Between the battery bay and the mast of an electric pallet stacker stands a cross wall, which also holds down the truck's two load-bearing legs. The frame's sides are 774 mm apart inside, and the wall reaches from 30 mm above the floor to a lid at 800 mm. The legs pass through it, centred 190 mm either side of the middle; each is 144 mm wide there, with its top 75.6 mm above the floor, and presses up with an estimated 30 kN. A hydraulic hose of 14 mm crosses the wall 42 mm left of the middle at height 712. The battery behind it gives off heat and needs air. Indoor use, 120 a year.

The wall is laser cut from 9.53 mm S355 and welded to the legs and sides. Two notches, 144.8 mm wide, straddle the legs with 0.4 mm a side for fit-up. Their upper edges rest on the legs, so the 30 kN goes into the plate by contact: over 144 by 9.53 mm that is 22 MPa.

The hose gets a window of 60 by 40 mm with 15 mm corners, large enough for its end fitting and an edge grommet.

Sixteen slots of 120 by 12 mm let air through, in two rows low down at heights 300 and 325 and two near the top at 752 and 777. Warm air can leave above while cool air enters below, and the middle of the wall stays whole. All features are cut in the one laser pass.

The part in CadQuery (millimetres):

```python
"""Mast bulkhead."""

import cadquery as cq


def grid(us, vs):
    return [(u, v) for u in us for v in vs]


def both(u):
    return (-u, u)


T3 = 3.04
T6 = 6.35
T8 = 7.94
T10 = 9.53
welded_play = 0.4
body_half, frame_bottom, frame_top = 395, 30, 800
inside = body_half - T8
hose_window = ((-42, 712), 60, 40)
window_r = 15
vents, vent_size = grid((*both(65), *both(195)), (300, 325, 752, 777)), (120, 12)  # cool the battery
fork_x = 190
fork_top = 85
fork_under = fork_top - T6
leg_root = 144
leg_top = fork_under - T3


def pads(spots, width, height, radius):
    """Rounded blocks through the plate's thickness, centred on spots (x, z)."""
    return (
        cq.Workplane("XZ")
        .pushPoints(spots)
        .rect(width, height)
        .extrude(-T10)
        .edges("|Y")
        .fillet(radius)
    )


def bulkhead(windows, notch):
    plate = (
        cq.Workplane("XZ")
        .center(0, (frame_bottom + frame_top) / 2)
        .rect(2 * inside, frame_top - frame_bottom)
        .extrude(-T10)
    )
    notches = (
        cq.Workplane("XZ")
        .pushPoints([(x, frame_bottom) for x in both(fork_x)])
        .rect(notch + 2 * welded_play, 2 * (leg_top - frame_bottom))
        .extrude(-T10)
    )
    plate = plate.cut(notches)
    for centre, width, height in windows:
        plate = plate.cut(pads([centre], width, height, window_r))
    return plate


result = bulkhead([hose_window], leg_root).cut(pads(vents, *vent_size, 5))
```
